The fixed base of a robot, 600 a year for dusty shops, carries a turning column that tilts it with up to 23 kNm in a crash. From floor and turning axis: six M20 anchors and two 20 mm pins lie on a 650 mm circle; at 330 mm height sits a reducer with a 270 mm spigot, twelve M16 threads on 220 mm and an 80 mm cable tube through it, whose 90 × 6 mm collar lies under the reducer; 322 mm behind, a connector box is centred 162 mm up, with M8 screws at 116 × 130 mm; cover shells of 604 mm bore start 40 mm up; a tray hangs 9 mm up from five M6 on 456 mm. Ahead, a stop lever rocks on a 16 × 80 mm pin, 228 mm out and 90 mm up, between two M12 buffers 200 mm out, 155 mm aside and 262 mm up, each pushing 150 kN. The reducer's oil drains through an 8 mm hole 58 mm ahead of the axis, and a zeroing post with a 16 mm shank stands 62 mm up, 280 mm out and 80° to the right.

Cables must pass through, so the base is a hollow cone, open below. Ductile iron bears the blows of the stop, and sand casting over one core gives cone, rear cable duct and stop supports in one piece.

The wall is about 12 mm. At the neck, 310 mm outside and 287 mm inside, 23 kNm gives about 30 MPa. A 28 mm deck on top takes the reducer's M16 screws from below. The foot is 696 mm across, 23 mm beyond the anchor circle; the most loaded anchor sees about 4 × 23 / (6 × 0.65) = 24 kN.

Two hollow buttresses with 11 mm walls, 16 mm behind the buffers, carry these, so their 150 kN goes into the cone and foot. A rib under each buffer stops the lever solidly if the buffer is spent.

Only the sole, the top face, the seats of reducer and cable tube, the duct's face and window, the cover seat, the lever's slot and the holes with their seats are machined. The other surfaces stay as cast and are painted.

The model, in FreeCAD:

```python
"""Base frame."""

import math
import FreeCAD as App
import Part
from FreeCAD import Vector

PITCH = {3: 0.5, 4: 0.7, 5: 0.8, 6: 1, 8: 1.25, 10: 1.5, 12: 1.75, 16: 2}  # ISO 261
TAP_DRILL = {3: 2.5, 4: 3.3, 5: 4.2, 6: 5, 8: 6.8, 10: 8.5, 12: 10.2, 16: 14}
CLEAR = {3: 3.4, 4: 4.5, 5: 5.5, 6: 6.6, 8: 9, 10: 11, 12: 13.5, 16: 17.5, 20: 22}  # ISO 273
FINE = 1.5  # pitch of oil plugs and glands
DOWELS = {"Dowel pin": (8, 20), "Small dowel pin": (6, 20), "Rocker pin": (16, 80)}  # ISO 2338
LEAD_IN = 0.5
DRAFT = 1.5
IRON_STOCK = 4
DRILL_POINT, JIG_POINT = 140, 118
X, Y, Z = Vector(1, 0, 0), Vector(0, 1, 0), Vector(0, 0, 1)

CARRIER, CARRIER_RING = 270, (12, 220)
BUFFERS = {"A1": (90, 100, 12, 16), "A5": (20, 8, 6, 8)}  # diameter, height, thread and length of the stud
FOOT_D, FOOT_H, ANCHOR_CIRCLE = 696, 24, 650
COVER_D = 604
COVER_FROM = 40
COVER_SEAT_TOP = 62
BASE_TOP, BASE_DECK = 330, 28
DUCT_X, DUCT_W, DUCT_TOP = 322, 176, 275
BOX_Z = 162
WINDOW_D = 90
TUBE_D = 80
TUBE_COLLAR = 90
TUBE_COLLAR_H = 6
DRAIN_AT, DRAIN_D, DRAIN_Z, DRAIN_RING = (58, 0), 8, 314, (12, 2)
ROCKER_X = 228
ROCKER_Z = 90
ROCKER_T = 31.75
ROCKER_SWING = 12
ROCKER_FOOT = 40
A1_BUFFER_X, A1_BUFFER_ARM = 200, 200  # where the rocker's buffers stand: ahead of the turning axis, and over the pivot
HORN_R, HORN_WALL = 287, 11  # the hollow buttresses that carry them
ANVIL, ANVIL_Y, ANVIL_TOP = (28, 86, 6), 111, 206  # a rib under each buffer, on which the rocker goes solid at 25 degrees
A1_GAUGE = (280, -80)
LINK_SEAT = 5


def facing(origin, way):
    """The placement at origin whose z looks along way."""
    return App.Placement(Vector(*origin), App.Rotation(Z, way))


def polar(radius, angle, about=(0, 0)):
    return (about[0] + radius * math.cos(math.radians(angle)), about[1] + radius * math.sin(math.radians(angle)))


def ring(count, circle, start=None):
    """Even spots on a circle, half a step off the X axis unless start is given."""
    return [polar(circle / 2, (180 / count if start is None else start) + 360 * k / count) for k in range(count)]


def grid(across, along, about=(0, 0)):
    return [(about[0] + i * across / 2, about[1] + j * along / 2) for i, j in ((-1, -1), (1, -1), (1, 1), (-1, 1))]


def outline(corners, z=0):
    """Wire through corners (x, y) or (x, y, radius) at height z."""
    points = [Vector(c[0], c[1], z) for c in corners]
    bends = []
    for k, corner in enumerate(corners):
        p = points[k]
        radius = corner[2] if len(corner) == 3 else 0
        if not radius:
            bends.append((p,))
            continue
        a = (points[k - 1] - p).normalize()
        b = (points[(k + 1) % len(points)] - p).normalize()
        half = a.getAngle(b) / 2
        reach = radius / math.tan(half)
        middle = (a + b).normalize() * (radius / math.sin(half) - radius)
        bends.append((p + a * reach, p + middle, p + b * reach))
    edges = []
    for k, bend in enumerate(bends):
        if len(bend) == 3:
            edges.append(Part.Arc(*bend).toShape())
        edges.append(Part.makeLine(bend[-1], bends[(k + 1) % len(bends)][0]))
    return Part.Wire(edges)


def panel(width, height, radius=0, about=(0, 0), z=0):
    return outline([(*c, radius) for c in grid(width, height, about)], z)


def steps(start, *lengths):
    """Profile along a shaft or bore from z = start; each length is (diameter, z where it ends)."""
    out = []
    for d, end in lengths:
        out += [(d / 2, start), (d / 2, end)]
        start = end
    return out


def turn(profile, start=0):
    """Revolves (radius, z) corners about the Z axis, from the angle start."""
    face = Part.Face(outline(profile)).rotated(Vector(0, 0, 0), X, 90)
    return face.rotated(Vector(0, 0, 0), Z, start).revolve(Vector(0, 0, 0), Z, 360)


def pad(width, height, radius, about, start, end, draft):
    """A panel between two heights that narrows toward the end."""
    inset = (end - start) * math.tan(math.radians(draft))
    return Part.makeLoft([panel(width, height, radius, about, start),
                          panel(width - 2 * inset, height - 2 * inset, max(radius - inset, 0), about, end)], True, True)


def holes(on, spots, d, depth=0, thread=0, through=False, sink=None, reamed=False, fine=False, jig=False):
    """Holes that go in from a plane. thread: length tapped M d; sink: (diameter, height) of a counterbore above the plane; fine: with the pitch of a plug;
    jig: made on the drill press, whose drills are more pointed and whose reamers go to the bottom."""
    if fine:
        drill = d - FINE
    elif thread:
        drill = TAP_DRILL[d]
    else:
        drill = d - reamed * (0.5 if d > 13 else 0.2)
    deep = depth or thread + (0 if through else 3 * PITCH[d])
    wide, high = sink or (d, 2)
    sized = thread or deep
    lengths = [(wide, 0)] * bool(sink) + [(d, -sized)] + [(drill, -deep)] * (sized < deep)
    profile = [(0, high)] + steps(high, *lengths)
    if jig and reamed:
        profile.append((drill / 2, -deep))
    tip = 0 if through else drill / 2 / math.tan(math.radians((JIG_POINT if jig else DRILL_POINT) / 2))
    hole = turn(profile + [(0, -deep - tip)])
    return [hole.transformed((on * App.Placement(Vector(x, y, 0), App.Rotation())).toMatrix()) for x, y in spots]


def fit(z, d, height):
    """A bore up from z with a lead-in at its mouth."""
    r = d / 2
    return turn([(0, z), (r, z), (r, z + height - LEAD_IN), (r + LEAD_IN, z + height), (0, z + height)])


def top(z):
    return App.Placement(Vector(0, 0, z), App.Rotation())


def under(z):
    return App.Placement(Vector(0, 0, z), App.Rotation(X, 180))


DUCT_FACE = App.Placement(Vector(-DUCT_X, 0, BOX_Z), App.Rotation(Vector(0, -1, 0), Vector(0, 0, 1), Vector(-1, 0, 0), "ZXY"))
BOX_SCREWS = grid(116, 130)
COVER_SCREW_Z = 51
COVER_SCREWS = [half + a for half in (0, 180) for a in (-82, -45, 45, 82)]
EARS_L, ROCKER_HEEL = DOWELS["Rocker pin"][1], 18
POST_PIN = (16, 26)
TRAY_Z = 9
TRAY_SCREWS = ring(5, 456, start=0)


def radial(radius, angle, z):
    return facing((*polar(radius, angle), z), Vector(*polar(1, angle), 0))


def leaning(way):
    """The rocker's frame where it lies on the buffer at +y (way 1) or -y."""
    return App.Placement(Vector(ROCKER_X, 0, ROCKER_Z), App.Rotation(X, -way * ROCKER_SWING))


A1_BUFFER_SEATS = {way: leaning(way) * facing((A1_BUFFER_X - ROCKER_X, way * (ROCKER_T / 2 + BUFFERS["A1"][1]), A1_BUFFER_ARM), Vector(0, -way, 0))
                   for way in (-1, 1)}


def horns(wall, low, high):
    """The buttresses either side of the rocker; with a wall, the room inside them."""
    def plan(z):
        seat = A1_BUFFER_SEATS[1].Base
        face = seat.y + (z - seat.z) * math.tan(math.radians(ROCKER_SWING)) + 1.5 * wall
        back = 138 + (BASE_TOP - z) / 30 - 1.3 * wall
        return outline([(50, face - 124), (150, face, 10), (300, face), (300, back + 237), (20, back)], z)

    horn = Part.makeLoft([plan(low), plan(high)], True, True)
    flares = ((6, 0), (4, COVER_SEAT_TOP - 1), (0, COVER_SEAT_TOP + 10), (-5, BASE_TOP))
    horn = horn.common(turn([(0, 0), *((HORN_R - wall + flare, z) for flare, z in flares), (0, BASE_TOP)]))
    return [horn, horn.mirror(Vector(0, 0, 0), Y)]


def base_skin():
    seat, high, low = COVER_D / 2 + 3, BASE_TOP + LINK_SEAT + IRON_STOCK, -IRON_STOCK
    base = turn([(0, low), (FOOT_D / 2, low), (FOOT_D / 2 - 1, FOOT_H + 2, 6), (seat + 1, COVER_FROM + 2), (seat, COVER_SEAT_TOP), (286, COVER_SEAT_TOP, 4),
                 (284, 28, 8), (198, 30, 25), (155, 290, 40), (153, high), (0, high)], start=60)
    parts = [pad(200, DUCT_W, 12, (-DUCT_X + 90, 0), 10, DUCT_TOP, 1)]  # cable duct
    parts.append(pad(EARS_L + 14, 46, 8, (ROCKER_X - 5, 0), 20, ROCKER_Z + 24, DRAFT))  # ears of the trailing stop
    parts += horns(0, 20, BASE_TOP - 12)
    for way in (1, -1):
        parts.append(pad(*ANVIL, (ROCKER_X, way * ANVIL_Y), 20, ANVIL_TOP, 1))
    height = COVER_SEAT_TOP + IRON_STOCK - 20
    parts.append(Part.makeCone(19, 19 - height * math.tan(math.radians(2)), height, Vector(*polar(*A1_GAUGE), 20)))  # boss of the zeroing post
    for angle in (-90, 90):  # ribs to the anchors
        rib = Part.makeLoft([panel(130, 15, 0, (227, 0), 20), panel(130, 13, 0, (225, 0), 58), panel(12, 8, 0, (158, 0), 215)], True, True)
        parts.append(rib.rotated(Vector(0, 0, 0), Z, angle))
    for part in parts:
        base = base.fuse(part).removeSplitter()
    return base


def base_room():
    ceiling = BASE_TOP - BASE_DECK - 2
    room = turn([(0, -50), (290, -50), (292, -IRON_STOCK), (288, 15, 6), (187, 17, 30), (142, ceiling, 10), (33, ceiling), (31, BASE_TOP + 60), (0, BASE_TOP + 60)],
                start=60)
    for part in [pad(200, DUCT_W - 22, 8, (-DUCT_X + 116, 0), -IRON_STOCK, DUCT_TOP - 12, 1), *horns(HORN_WALL, 0, ceiling - 2)]:
        room = room.fuse(part).removeSplitter()
    low = TRAY_Z - 2
    narrow = 14 - (18 - low) * math.tan(math.radians(5))
    return room.cut([Part.makeCone(narrow, 14, 18 - low, Vector(*at, low)) for at in TRAY_SCREWS])


def cover_seat():
    """A slot with round ends along the cover's edge, open toward the cable duct."""
    middle, half, end = COVER_D / 2 + 11, 11, 156

    def at(radius, angle):
        return Vector(*polar(radius, angle), COVER_FROM)

    def cap(way):
        return Vector(*polar(half, way * (end + 90), polar(middle, way * end)), COVER_FROM)

    inner, outer = middle - half, middle + half
    arcs = [Part.Arc(at(outer, -end), at(outer, 0), at(outer, end)),
            Part.Arc(at(outer, end), cap(1), at(inner, end)),
            Part.Arc(at(inner, end), at(inner, 0), at(inner, -end)),
            Part.Arc(at(inner, -end), cap(-1), at(outer, -end))]
    return Part.Face(Part.Wire([arc.toShape() for arc in arcs])).extrude(Vector(0, 0, 24))


way_z = BASE_TOP - BASE_DECK - 3
slot_z = ROCKER_Z - ROCKER_HEEL - 8

cuts = [Part.makeCylinder(FOOT_D / 2 + 12, 6, Vector(0, 0, -6))]  # sole
cuts += holes(under(BASE_TOP - BASE_DECK), ring(*CARRIER_RING), CLEAR[16], BASE_DECK + 1, through=True, sink=(28, 4))  # screws
cuts += holes(under(TRAY_Z), TRAY_SCREWS, 6, thread=10, sink=(32, 3))  # tray
cuts.append(Part.makeCylinder(165, 10, Vector(0, 0, BASE_TOP + LINK_SEAT)))  # top face
cuts.append(fit(BASE_TOP, CARRIER, LINK_SEAT))  # carrier seat
cuts.append(fit(BASE_TOP - TUBE_COLLAR_H, TUBE_COLLAR, TUBE_COLLAR_H))  # seat of the cable tube
cuts.append(Part.makeCylinder(TUBE_D / 2, BASE_DECK + 3 - TUBE_COLLAR_H, Vector(0, 0, way_z)))  # cable way
cuts.append(cover_seat())
cuts += holes(top(FOOT_H), ring(6, ANCHOR_CIRCLE), CLEAR[20], FOOT_H, through=True, sink=(38, 18))  # anchors
cuts += holes(top(FOOT_H), [polar(ANCHOR_CIRCLE / 2, a) for a in (0, 120)], 20, FOOT_H, through=True, sink=(38, 18), reamed=True)  # pins
cuts.append(Part.makeBox(14, DUCT_W + 50, 260, Vector(-DUCT_X - 14, -DUCT_W / 2 - 25, BOX_Z + 20 - 130)))  # duct face
cuts.append(Part.makeCylinder(WINDOW_D / 2, 23, Vector(-DUCT_X + 23, 0, BOX_Z), Vector(-1, 0, 0)))  # cable window
cuts += holes(DUCT_FACE, BOX_SCREWS, 8, thread=22, through=True)  # box
cuts.append(Part.makeBox(ROCKER_FOOT + 1, 76, 52, Vector(ROCKER_X - (ROCKER_FOOT + 1) / 2, -38, slot_z)))  # slot for the rocker
cuts += holes(facing((ROCKER_X + EARS_L / 2, 0, ROCKER_Z), X), [(0, 0)], DOWELS["Rocker pin"][0], EARS_L + 15, through=True, reamed=True)  # rocker
for seat in A1_BUFFER_SEATS.values():  # buffers
    cuts += holes(seat, [(0, 0)], BUFFERS["A1"][2], thread=17, through=True)
cuts += holes(top(COVER_SEAT_TOP), [polar(*A1_GAUGE)], POST_PIN[0], POST_PIN[1] + 3, sink=(30, 5), reamed=True, jig=True)  # post
cuts += holes(top(BASE_TOP - 0.8 * DRAIN_RING[1]), [DRAIN_AT], DRAIN_D, 14, sink=(DRAIN_RING[0] + 2 * DRAIN_RING[1], 2))  # oil way
cuts += holes(facing((153, 0, DRAIN_Z), X), [(0, 0)], 12, 153 - DRAIN_AT[0] + 4, 14, fine=True, jig=True)  # drain, behind the front cover
for a in COVER_SCREWS:  # cover
    cuts += holes(radial(COVER_D / 2, a, COVER_SCREW_Z), [(0, 0)], 6, thread=10)

base = base_skin().cut(base_room())
result = base.cut(cuts).removeSplitter()
Part.show(result)
```
